Under the filling hatch of a water chiller, something has to carry the lift-out lid and give its latches an edge to catch. Measure from the hatch's centre, y to the back. The lid is 190 x 176 and 1.2 thick, flush in a 191.6 x 177.6 opening in a 1.2 mm steel cover. Two latch tongues on the x axis reach x = ±95 and withdraw to ±89, with their tops 3 mm below the cover's top face. The filler cap, 76 across, stands at y = 10 and is turned by hand. Spilt water must fall into a tray below that spans x = -162 to 98 and y = -51 to 71. Someone may lean on the lid with 100 N. Yearly need: 300.

The piece lies against the cover's underside, so its top face is exactly one lid thickness down and the lid sits flush. I cut it from 1.2 mm DC01, 212 x 198 mm, which laps the cover by 10 mm all round for spot welds.

Its opening is 180 mm long. Each end then carries 5 mm of lid, the tongues catch by 5 mm and clear by 1 mm when withdrawn, and they pass 0.6 mm under the sheet. Across, the opening is 108 mm and centred on the cap, which leaves 16 mm for fingers in front and behind. It runs from y = -44 to 64, wholly over the tray.

Water creeps along the underside of a flat sheet, so the front and back edges are folded down 10 mm as drip edges. The folds also stiffen the strips that carry a leaning hand. Reliefs one thickness wide at the ends of each fold keep the corners from tearing.

The model, in CadQuery:

```python
"""Hatch ledge. Its opening lies wholly over the spill tray, and has a drip edge at front and back."""

import math
import cadquery as cq

SIDES = (-1, 1)
SHEET = 1.2
HATCH_AT = (-88, 419)
HATCH_SIZE = (190, 176)
LEDGE_IN = 5
LEDGE_OUT = 11
LEDGE_OPENING, LEDGE_DRIP = 108, 10  # about the filler neck
TANK_AT = (-6, 435)
NECK_AT = (HATCH_AT[0] - TANK_AT[0], -6)
NECK = (TANK_AT[0] + NECK_AT[0], TANK_AT[1] + NECK_AT[1])


def flange(out, at, half, t, height):
    """A flange that falls from the edge that faces out (1 or -1 along y), its outside at y = at."""
    bend = at - 2 * t * out
    c = math.sqrt(0.5)
    return (
        cq.Workplane("YZ")
        .moveTo(at - 3 * t * out, t)
        .lineTo(bend, t)
        .threePointArc((bend + 2 * t * c * out, -t + 2 * t * c), (at, -t))
        .lineTo(at, t - height)
        .lineTo(at - t * out, t - height)
        .lineTo(at - t * out, -t)
        .threePointArc((bend + t * c * out, -t + t * c), (bend, 0))
        .lineTo(at - 3 * t * out, 0)
        .close()
        .extrude(half, both=True)
    )


near, far = [NECK[1] - HATCH_AT[1] + side * LEDGE_OPENING / 2 for side in SIDES]
half = HATCH_SIZE[0] / 2 - LEDGE_IN - SHEET

ledge = (
    cq.Workplane("XY")
    .rect(*[size + 2 * LEDGE_OUT for size in HATCH_SIZE])
    .extrude(SHEET)
    .edges("|Z")
    .fillet(3)
)

# An opening with its near and far edges turned in, and a relief of one thickness at each end of them.
window = (
    cq.Workplane("XY")
    .center(0, (near + far) / 2)
    .rect(2 * (half + SHEET), far - near + 4 * SHEET)
    .extrude(SHEET)
)

result = (
    ledge.cut(window)
    .union(flange(1, near, half, SHEET, LEDGE_DRIP))
    .union(flange(-1, far, half, SHEET, LEDGE_DRIP))
)
```
